When a prosthetic leg straightens, its thigh-side rotor comes to rest against the shank's frame, and this part lies between the two metal faces. The faces are flat and 3 mm apart with the knee straight. Contact is centred 25 mm from the knee axis, and the wearer's full weight on the toe gives 166 N m about that axis, at every step in the worst case. The frame's ledge is 42 mm wide between two ears, with 3 mm fillets at its sides. It runs from 16.3 to 30.5 mm from the axis. The rotor's face, 38.8 mm wide, is flat from 30.8 mm in to 19.8 mm, where a 5 mm fillet begins to turn it 45° down behind the ledge. On a line 23 mm from the axis the ledge has two holes, 3 mm wide and 2.3 mm deep, 10.5 mm either side of the middle, and an M2 thread between them. The part must land quietly without grease and be replaceable in the clinic; 1,500 a year are needed.

The force is 166 / 0.025 = 6.6 kN. A pad of 35.5 × 11 mm, less its screw recess, takes that at about 18 MPa. Acetal bears this well below its yield, runs dry and lands more quietly than metal.

The width is set by the ledge: 35.5 mm leaves 3.25 mm each side, just clear of the 3 mm fillets, so the pad lies flat. Its 11 mm reach from the ledge's outer edge in to 19.5 mm from the axis, where the rotor's fillet stands only 0.01 mm proud. It is 3 mm thick, as the gap demands.

Two moulded pegs, one 2.7 mm and one 1.7 mm across, both 2 mm long, locate it in the frame's holes and take any sideways push. One countersunk M2 screw only holds it down. Its seat is sunk so that the head lies 0.4 mm below the surface, and the rotor never strikes steel. The sides have 1° of draft. Undoing one screw changes the pad.

With two equal pegs the pad also goes in turned half round. It then reaches in to 15.5 mm from the axis, meets the rotor's front and stops the knee about 8° short of straight. So the peg at x = 10.5 is the thinner one, and the frame's designer is asked to drill its hole 2 mm wide instead of 3. Turned round, the thicker peg then stands on the rim of that hole and the pad can't lie down. If the hole stays at 3 mm, the pad still fits both ways.

CAD program (build123d, mm):

```python
"""Extension stop. Takes the forefoot's moment from the rotor straight into the frame, past the cylinder. It is changed with the knee bent.
The origin is the middle of the face that lies on the ledge, 25 mm from the knee axis; y runs toward that axis and z toward the rotor."""

import math
from collections import namedtuple
from build123d import *

MOULD_DRAFT = 1
REST_FROM = 19.5
REST_TO = 30.5
REST_W = 35.5
REST_T = 3
REST_PEG_D, REST_PEG_L, REST_PEG_X, REST_HOLE_Y, REST_SCREW, REST_SCREW_SUNK = 3, 2, 10.5, 2, 2, 0.4  # the holes lie where the ledge is least stressed
REST_KEY_D = 2  # the hole asked for in the frame at +x, too small for the thicker peg, so that the pad fits one way only
DOWN = (0, 0, -1)
POINT = 0.5 / math.tan(math.radians(59))  # height of a drill's point, in diameters
REAM_STOCK = 0.2
REAM_SHORT = 0.7
Corner = namedtuple("Corner", "u v radius")


def outline(plane, *points):
    """A closed sketch. A point with a third number is reached by an arc of that radius, a list of points by a spline; a Corner is filleted."""
    with BuildSketch(plane) as sketch:
        with BuildLine():
            here = points[0]
            for step in (*points[1:], points[0]):
                if isinstance(step, list):
                    Spline(here, *step)
                    step = step[-1]
                elif len(step) == 3 and not isinstance(step, Corner):
                    RadiusArc(here, step[:2], step[2])
                elif math.dist(here, step[:2]) > 1e-6:
                    Line(here, step[:2])
                here = step[:2]
        make_face()
        for u, v, radius in (step for step in points if isinstance(step, Corner)):
            fillet(sketch.vertices().sort_by_distance((u, v, 0))[0], radius)
    return sketch.sketch


def half_section(*points):
    """Radius and height of a turned piece."""
    return outline(Plane.XZ, *points)


Bore = namedtuple("Bore", "kind at along d depth pitch lead", defaults=(0, 0))


def countersunk(at, along, d, depth, head):
    return Bore("drill", at, along, d, depth, 0, (head - d) / 2)


def pilot(hole):
    """Diameter and full depth of the drill that opens a hole."""
    if hole.kind == "tap":
        core = hole.d - hole.pitch
        return round(core * 20) / 20 if core < 3 else round(core + 0.01, 1), hole.depth + 1.6 * hole.pitch
    return (round(hole.d - (REAM_STOCK if hole.d <= 13 else 0.5), 1), hole.depth + REAM_SHORT) if hole.kind == "ream" else (hole.d, hole.depth)


def sink(holes):
    """Cuts a table of holes into the piece that is being built."""
    for hole in holes:
        d, depth = pilot(hole)
        flat = hole.kind in ("flat", "bore")
        mouth = [(0, 0), (hole.d / 2 + hole.lead, 0), (hole.d / 2, hole.lead)]
        shape = half_section(*mouth, (hole.d / 2, hole.depth), (d / 2, hole.depth), (d / 2, depth), (0, depth + (0 if flat else POINT * d)))
        add(Plane(hole.at, z_dir=hole.along) * Solid.revolve(shape.face(), 360, Axis.Z), mode=Mode.SUBTRACT)


REST_PEGS = [(-REST_PEG_X, REST_HOLE_Y), (REST_PEG_X, REST_HOLE_Y)]

with BuildPart() as stop:
    with BuildSketch():
        RectangleRounded(REST_W, REST_TO - REST_FROM, 1)
    extrude(amount=REST_T, taper=MOULD_DRAFT)
    with BuildSketch():
        for peg, hole_d in zip(REST_PEGS, (REST_PEG_D, REST_KEY_D)):
            with Locations(peg):
                Circle(hole_d / 2 - 0.15)
    extrude(amount=-REST_PEG_L)
    chamfer(stop.edges().group_by(Axis.Z)[0], 0.4)
    sink([countersunk((0, REST_HOLE_Y, REST_T), DOWN, REST_SCREW + 0.4, REST_T + 0.2, 2.24 * REST_SCREW + 2 * REST_SCREW_SUNK)])  # ISO 10642

result = stop.part
```
